Between a small motor and its planetary reducer sits a spring lock that stops the load from driving the motor back. This part encloses the lock and joins motor and reducer. Z is 0 on the motor's face.

- Motor: 20 mm across; boss 8.47 mm, 1 mm high; two M1.6 threads at 6.75 mm either side of the axis.
- Reducer: internal thread M19 x 0.5 from z 1.5 to 6; its wheels turn beyond z 6.
- Lock ring: 8.5 mm outside, 7 mm bore, 3.9 mm long. It must not turn or creep out. The spring coiled inside it slips round in it when the motor drives, but must not creep out either.
- A 6.2 mm cam passes through towards the reducer.
- All of it slides into a 20.1 mm bore.
- Torque: 33 mN m from the motor, 19 mN m coming back.
- 1,200 a year.

Motor, ring and reducer must share one axis, so the boss seat, ring seat and thread are turned together, in 6061; the torques are small.

One 8.5 mm bore takes the motor's boss at its mouth and the pressed ring above it. It ends in a 0.5 mm lip with a 6.5 mm hole. The lip covers the edge of the 7 mm ring bore, so it keeps ring and spring in, while the 6.2 mm cam still passes.

A 20 mm flange, 1.5 mm thick, is the stop for the reducer. Above it comes a run-out groove of 18.2 mm, then the M19 x 0.5 thread up to z 5.5, half a millimetre short of the wheels.

The screw heads have to sink below that end. Their 3.7 mm counterbores go down to z 2 and leave 0.65 mm to the bore and 0.5 mm to the run-out groove. That is thin, but the ring's press is light.

The model, in build123d:

```python
"""Lock housing. It takes the place of the gearbox's motor plate."""

from build123d import *

GEARBOX_THREAD = (19, 0.5)
MOTOR_D = 20
MOTOR_PILOT = (8.5, 1)
MOTOR_SCREWS = [(-6.75, 0), (6.75, 0)]
LOCK_L, LOCK_FLANGE_T, LOCK_LIP, LOCK_RELIEF, LOCK_SCREW_SEAT = 5.5, 1.5, (6.5, 0.5), (18.2, 1.3), 2
LOCK_SCREW_HOLE, LOCK_COUNTERBORE = 1.8, 3.7
MAX_Z = (Align.CENTER, Align.CENTER, Align.MAX)


def polygon(*corners):
    """A face through corners (x, y), or (x, y, radius) for a rounded one; it looks up whichever way round they go."""
    wire = Wire.make_polygon([corner[:2] for corner in corners])
    face = Face(wire)
    for x, y, radius in (corner for corner in corners if len(corner) == 3):
        face = face.fillet_2d(radius, [face.vertices().sort_by_distance((x, y, 0))[0]])
    return face if face.normal_at().Z > 0 else -face


def turned(*section):
    """Revolves a section of (radius, z) corners about Z."""
    return revolve(Plane.XZ * polygon(*section), Axis.Z)


def drill(plane, places, diameter, depth, countersink=0, mode=Mode.SUBTRACT):
    """Holes that go down from a plane, with a 90 degree countersink of the given diameter."""
    for place in places:
        with Locations(plane * Pos(*place)):
            Cylinder(diameter / 2, depth, align=MAX_Z, mode=mode)
            if countersink:
                Cone(diameter / 2, countersink / 2, (countersink - diameter) / 2, align=MAX_Z, mode=mode)


def lift(z):
    return Plane.XY.offset(z)


r, thread, seat, (lip, lip_t), (relief, relief_w) = MOTOR_D / 2, GEARBOX_THREAD[0] / 2, MOTOR_PILOT[0] / 2, LOCK_LIP, LOCK_RELIEF
with BuildPart() as housing:
    turned((seat + 0.3, 0), (r - 0.2, 0), (r, 0.2), (r, LOCK_FLANGE_T), (relief / 2, LOCK_FLANGE_T), (relief / 2, LOCK_FLANGE_T + relief_w),
           (thread, LOCK_FLANGE_T + relief_w), (thread, LOCK_L - 0.4), (thread - 0.4, LOCK_L), (lip / 2, LOCK_L), (lip / 2, LOCK_L - lip_t), (seat, LOCK_L - lip_t), (seat, 0.3))
    drill(lift(LOCK_L), MOTOR_SCREWS, LOCK_COUNTERBORE, LOCK_L - LOCK_SCREW_SEAT)
    drill(lift(LOCK_L), MOTOR_SCREWS, LOCK_SCREW_HOLE, LOCK_L)

result = housing.part
```
